This cover closes the top of one phase bay in a 480 V switch, so that no finger reaches the lug, while four cables and hot arc gas still get out; 900 a year. From the switch's shaft (x forward, y up), the bay lies between two 3 mm barriers 97 apart, from x -124 (above y 156 the barriers begin only at x 0) to a front guard at x 200; the lug ends at y 274 with cables at x 62 and 116, 17 each side of the middle, its fixings reach back to x 17, and a live bar behind ends at y 132. Gas rises in front of x 145, a control wire leaves backward at one side at y 197, and the barriers have slots 11.2 x 2.5 in pairs 16 apart, at y 285 about x 36 and 160 and at y 145 about x -90, of which one in each pair belongs to the next bay.

The installer should see the lug and cut only the openings needed, so I use clear flame-retardant polycarbonate, 2 thick. It is die-cut flat and bent hot twice: a top at y 285, a wall down behind the lug at x 4, and a shelf at y 145 over the live bar.

It is 96.5 wide, 0.5 less than the bay. Three barbed tabs on each edge snap into the barriers, so no screws are needed among live parts. Cut-outs beside them leave room for the neighbour's barbs.

Over each cable are two ring-shaped knockouts, 20 and 30 across, held by 3 mm bridges. In front of the lug five slots, 66 x 6, let the gas out, 1,940 mm² together, and are too narrow for a finger. A notch in the wall, 24 high and 11 deep, passes the control wire.

CAD program (CadQuery, mm):

```python
"""Upper shroud."""

import cadquery as cq

SHAFT_OUT = 130
POLE_PITCH = 100
BARRIER_T = 3
VENTS = 5
SOURCE_X = 45
SOURCE_END = 210
LUG_STEP = 32
LUG_PITCH = 34
LUG_TIERS = ((71, 100), (17, 46))  # height of the bores and of the top; the upper cables pass over the lower screws
GUARD_X = 200
SHROUD_T = 2
SHROUD_GAP = 11
SHROUD_PLAY = 0.5
SHROUD_HIGH = SOURCE_END + 2 * LUG_STEP + SHROUD_GAP  # the shroud closes the bay beyond its lugs
SHROUD_BACK, SHROUD_WALL, SHROUD_SHELF = 6 - SHAFT_OUT, 4, 145  # it goes on behind the lug and over the end of the live bar
SHROUD_W, SHROUD_TAB, SHROUD_TAB_PITCH = POLE_PITCH - BARRIER_T - SHROUD_PLAY, 10, 16
PRONG_L, PRONG_GAP, PRONG_HEAD, PRONG_BARB = 12, 3, 3, 1.1  # 2% of strain as a tab snaps in
SHROUD_TABS = {SHROUD_HIGH: (36, 160), SHROUD_SHELF: (-90,)}
SHROUD_VENT_X, SHROUD_VENT_L, SHROUD_VENT_W, SHROUD_VENT_PITCH, TAP_NOTCH, TAP_NOTCH_AT = 171, 66, 6, 10, (24, 11), 197
KNOCKOUTS, KNOCKOUT_BRIDGE = (20, 30), 3  # for insulated cables to 300 and to 750 kcmil


def folded_sheet():
    """The sheet, folded along its middle line to an inside radius of its own thickness."""
    t = SHROUD_T / 2
    front = GUARD_X - SHROUD_PLAY
    inside = [(SHROUD_WALL + t, SHROUD_HIGH - t), (SHROUD_WALL - t, SHROUD_SHELF + t)]
    outside = [(SHROUD_WALL - t, SHROUD_HIGH + t), (SHROUD_WALL + t, SHROUD_SHELF - t)]
    sheet = (
        cq.Workplane("XY")
        .polyline([
            (front, SHROUD_HIGH + t), outside[0], inside[1], (SHROUD_BACK, SHROUD_SHELF + t),
            (SHROUD_BACK, SHROUD_SHELF - t), outside[1], inside[0], (front, SHROUD_HIGH - t),
        ])
        .close()
        .extrude(SHROUD_W / 2, both=True)
    )
    for corners, radius in ((inside, SHROUD_T), (outside, 2 * SHROUD_T)):
        for x, y in corners:
            sheet = sheet.edges(cq.selectors.NearestToPointSelector((x, y, 0))).fillet(radius)
    return sheet


def snap_tab(plane):
    """Two barbed prongs, out along x from a shroud's edge."""
    side, neck = SHROUD_TAB / 2, BARRIER_T + SHROUD_PLAY / 2 + 0.1
    half = [(-PRONG_L - 1, -side), (neck, -side), (neck, -side - PRONG_BARB), (neck + PRONG_HEAD, SHROUD_PLAY - side)]
    gap = cq.Workplane(plane).slot2D(2 * PRONG_L, PRONG_GAP).extrude(SHROUD_T, both=True)
    return (
        cq.Workplane(plane)
        .polyline(half + [(x, -y) for x, y in reversed(half)])
        .close()
        .extrude(SHROUD_T / 2, both=True)
        .cut(gap)
    )


def lug_shroud():
    """It closes a bay from the guard back over the lug, down behind it and on over the live bar; its tabs snap into both barriers, beside their neighbours', and tie the free ends together.
    The installer snips out a knockout for each cable, and arc gas leaves by the slots in front of the lugs."""
    shroud = folded_sheet()

    edges = [
        cq.Plane(origin=(x + s * SHROUD_TAB_PITCH / 2, y, s * SHROUD_W / 2), xDir=(0, 0, s), normal=(0, 1, 0))
        for y, tabs in SHROUD_TABS.items() for x in tabs for s in (-1, 1)
    ]
    for edge in edges:
        # frees the prongs
        opening = cq.Workplane(edge).rect(2 * PRONG_L, SHROUD_TAB + 2 * PRONG_GAP).extrude(SHROUD_T, both=True)
        # room for the neighbour's barbs
        room = (
            cq.Workplane(edge)
            .center(0, -SHROUD_TAB_PITCH)
            .rect(2 * PRONG_HEAD + 1, SHROUD_TAB_PITCH + 1)
            .extrude(SHROUD_T, both=True)
        )
        shroud = shroud.cut(opening).cut(room).union(snap_tab(edge))

    end = (0, SHROUD_HIGH, 0)
    bores = [(SOURCE_X + bore, s * LUG_PITCH / 2) for bore, _ in LUG_TIERS for s in (-1, 1)]
    small, large = KNOCKOUTS
    for d, bridge in ((large, (large + 1, KNOCKOUT_BRIDGE)), (small, (KNOCKOUT_BRIDGE, small + 1))):
        bridges = cq.Workplane("XZ", origin=end).pushPoints(bores).rect(*bridge).extrude(SHROUD_T, both=True)
        rings = (
            cq.Workplane("XZ", origin=end)
            .pushPoints(bores)
            .circle(d / 2)
            .circle(d / 2 - SHROUD_T)
            .extrude(SHROUD_T, both=True)
            .cut(bridges)
        )
        shroud = shroud.cut(rings)

    vents = (
        cq.Workplane("XZ", origin=end)
        .center(SHROUD_VENT_X, 0)
        .rarray(SHROUD_VENT_PITCH, 1, VENTS, 1)
        .slot2D(SHROUD_VENT_L, SHROUD_VENT_W, 90)
        .extrude(SHROUD_T, both=True)
    )
    return shroud.cut(vents)


length, depth = TAP_NOTCH
notch = (  # for the lug's control wire
    cq.Workplane("XY")
    .box(2 * SHROUD_T, length, 2 * depth)
    .translate((SHROUD_WALL, TAP_NOTCH_AT, SHROUD_W / 2))
)

result = lug_shroud().cut(notch)
```
